The thumb of a prosthetic hand is swung by a small gearmotor that turns a lead screw in a bracket. This piece holds the motor on the bracket's end face, the datum, and keeps the screw's collar in. On the screw's axis the bracket has a 9.03 mm bore; a nylon washer in it, 9 mm across, must be backed 1.2 mm inside the face. A sleeve of the screw, 4 mm thick, sticks 1.7 mm out of the face. The pocket for the motor's shaft ends 5.1 mm inside, and the set screw that grips the shaft lies at 3.5 mm. Two M2 threads stand 7 mm either side of the axis, on a line square to the motor's wide side. The motor is 12 × 10 mm, with a 4 mm pilot, a shaft 3 mm thick and 9 mm long, and two M1.6 holes 9 mm apart along its wide side. Past one of these holes, on their line, a wall stands 6.9 mm from the axis. A shove on the thumb presses on the washer with 710 N. We build 100 a year.

The shaft decides the thickness. It is 9 mm long and its pocket ends 5.1 mm inside the bracket, so a plate of 4 mm leaves 0.1 mm at the end and lets the set screw bear fully on the shaft.

A spigot 1.2 mm high and 8.97 mm across enters the bore. It centres the motor on the screw, and its face backs the washer. The 710 N goes into two M2 screws, 355 N each, or about 170 MPa in the thread.

The motor's screw heads are sunk in 3 mm seats that leave 1.1 mm of metal under them. The seats reach 6 mm from the axis and cut into the spigot's edge. A body radius of 6.6 mm leaves 0.6 mm outside them and clears the wall by 0.3. Two small ears carry the M2 screws. The middle hole fits the pilot, then widens to 4.5 mm for the sleeve.

Milling from 6061 cuts spigot, outline and holes in one set-up, so they share one centre.

The model, in build123d:

```python
"""Swing mount. Carries the swing's gearmotor, and shuts the screw's collar and its two washers in the bracket.

z = 0 is the face that the motor stands on, and z points into the bracket, whose end face lies at z = 4. x runs along the motor's wide side.
"""

import math
from collections import namedtuple
from build123d import *

X = Vector(1, 0, 0)
Z = Vector(0, 0, 1)
SIDES = (-1, 1)
CLEAR = {1.6: 1.8, 2: 2.4, 2.5: 2.9, 3: 3.4}
RUN = 0.03
Thrust = namedtuple("Thrust", "bore d width")
THUMB_THRUST = Thrust(4, 9, 4)
MOTOR_PILOT_D = 4
PAN_SEAT_D = 3
PAN_GRIP = 1.1
MOTOR_WEB = 2
SWING_HOLES = 9
MOUNT_R, MOUNT_T, MOUNT_SPIGOT, MOUNT_SCREWS, MOUNT_EAR = 6.6, 4, 1.2, 14, 2.1


def turned(p, degrees, about=(0, 0)):
    """The point that lies at p from "about" after a turn."""
    c, s = math.cos(math.radians(degrees)), math.sin(math.radians(degrees))
    return about[0] + p[0] * c - p[1] * s, about[1] + p[0] * s + p[1] * c


def heading(a, b):
    return math.degrees(math.atan2(b[1] - a[1], b[0] - a[0]))


def toward(at, way):
    return Location(Plane(at, z_dir=way))


def lever(plane, a, ra, b, rb):
    """Two circles and what lies between their tangents."""
    way, spread = heading(a, b), math.degrees(math.acos((ra - rb) / math.dist(a, b)))
    with BuildSketch() as sketch:
        with BuildLine():
            first = ThreePointArc(*[turned((ra, 0), way + t, a) for t in (spread, 180, -spread)])
            second = ThreePointArc(*[turned((rb, 0), way + t, b) for t in (-spread, 0, spread)])
            Line(first @ 1, second @ 0)
            Line(second @ 1, first @ 0)
        make_face()
    return plane * sketch.sketch


def across(width, middle=0):
    return middle - width / 2, middle + width / 2


def boss(at, way, d, length, mode=Mode.ADD):
    with Locations(toward(at, way)):
        Cylinder(d / 2, length, align=(Align.CENTER, Align.CENTER, Align.MIN), mode=mode)


def bore(at, way, d, depth):
    boss(at, way, d, depth, Mode.SUBTRACT)


def through(at, way, d):
    bore(Vector(at) - way * 200, way, d, 400)


def motor_holes(at, way, apart, depth):
    """Two holes for a gearmotor's screws, from the face that it stands on; their heads are sunk."""
    for s in SIDES:
        bore(Vector(at) + apart * s / 2, way, CLEAR[1.6], PAN_GRIP)
        bore(Vector(at) + apart * s / 2 + way * PAN_GRIP, way, PAN_SEAT_D, depth)


with BuildPart() as part:
    for s in SIDES:
        extrude(lever(Plane.XY, (0, 0), MOUNT_R, (0, s * MOUNT_SCREWS / 2), MOUNT_EAR), MOUNT_T, Z)
    boss((0, 0, MOUNT_T), Z, THUMB_THRUST.d - RUN, MOUNT_SPIGOT)
    through((0, 0, 0), Z, MOTOR_PILOT_D + RUN)
    bore((0, 0, MOTOR_WEB), Z, THUMB_THRUST.bore + 0.5, MOUNT_T)
    motor_holes((0, 0, 0), Z, X * SWING_HOLES, 2 * MOUNT_T)
    for y in across(MOUNT_SCREWS):
        through((0, y, 0), Z, CLEAR[2])

result = part.part
```
